On our fogger a lift-off liquid tank stands on a moulded housing, and fog must not leak out between them. The seal stays on the housing when the tank is taken away.

The housing's top rim is flat, 302 x 236 outside with 35 mm corners, and at least 16 wide all round. The tank above has the same outline. Its lower edge is rounded by 6 mm, and its spigot drops inside the rim, 18.5 in from the outline. Nominal gap between the flat faces: 1.4 mm.

A full tank presses down with about 265 N, an empty one with about 32 N, and it stands on nothing but the seal. There is no pressure inside, only damp air with dilute disinfectant. The tank comes off perhaps once a day. 1,000 a year.

The seal sees no pressure, but it must follow two moulded faces that are never quite flat. A thin lip of solid EPDM, 50 Shore A, does that under a full or an empty tank and doesn't soak up liquid. With a thin adhesive back it stays on the housing; the rubber is primed first, since adhesive holds poorly on bare EPDM.

A flat foam ring, 2 mm thick and 10 mm wide, would be squeezed by 30% under a full tank, but under an empty one by only roughly 30% x 32 / 265 = 4%, or 0.07 mm. That is too little to follow the two faces, so fog could leak out as the tank empties. Here a lip does the sealing, and a band outside it carries the tank.

The lip is 0.5 mm thick, stands 3 mm high and leans outward at 45°, so it always folds the same way, away from the spigot. The tank presses it down by 1.6 mm, to the gap of 1.4. Above the ring's 0.5 mm base it is (3 - 0.5) x 1.41 = 3.5 mm long. As a cantilever of that length, with a modulus of 2.2 MPa and a factor of 0.5 for the lean, it needs 3 x 2.2 x (0.5³ / 12) x 1.6 / (3.5³ x 0.5) = 0.005 N per mm. That is about 5 N round its 930 mm, less than a sixth of what the empty tank weighs. Where the faces stand further apart, the lip rises after them.

The band is 5 mm wide and 1.4 mm thick. The tank's flat face bears on the inner 4 mm of it, about 3,900 mm². A full tank loads that with 265 / 3,900 = 0.068 MPa and squeezes it by 0.068 / 2.2 = 3%, or 0.04 mm, so the gap hardly changes as the tank empties. Between band and lip the ring is only 0.5 mm thick, which leaves room for the folded lip.

The outer edge lies 5 mm inside the outline, close to where the tank's rounding ends, so the seal is hidden. The inner edge lies 15 mm in, 3.5 mm clear of the spigot, which therefore can't drag on it. The ring is moulded in one piece, without a joint that could leak, and its soft lip bends out of the mould's undercut.

The part in CadQuery (millimetres):

```python
"""Gasket."""

import cadquery as cq

CABINET_SIZE = (302, 236)
CABINET_R = 35
GASKET_T = 1.4  # of the outer band, which carries the tank
BAND_INSET = 10  # the band's inner edge
LIP_T = 0.5  # also of the web between band and lip
LIP_H = 3  # standing free
LEDGE = 17
TANK_R = 6


def cabinet_outline(z, inset):
    return (
        cq.Sketch()
        .rect(CABINET_SIZE[0] - 2 * inset, CABINET_SIZE[1] - 2 * inset)
        .vertices()
        .fillet(CABINET_R - inset)
        .reset()
        .moved(cq.Location(cq.Vector(0, 0, z)))
    )


band = cq.Workplane("XY").placeSketch(cabinet_outline(0, TANK_R - 1)).extrude(GASKET_T)
# room for the folded lip
lip_room = cq.Workplane("XY").placeSketch(cabinet_outline(LIP_T, BAND_INSET)).extrude(GASKET_T)
# the lip leans outward at 45 degrees
lip = (
    cq.Workplane("XY")
    .placeSketch(*[cabinet_outline(z, LEDGE - 2 - LIP_T * 2 ** 0.5 - z) for z in (0, LIP_H)])
    .loft()
)
opening = (
    cq.Workplane("XY")
    .placeSketch(*[cabinet_outline(z, LEDGE - 2 - z) for z in (0, LIP_H)])
    .loft()
)

result = band.cut(lip_room).union(lip).cut(opening)
```
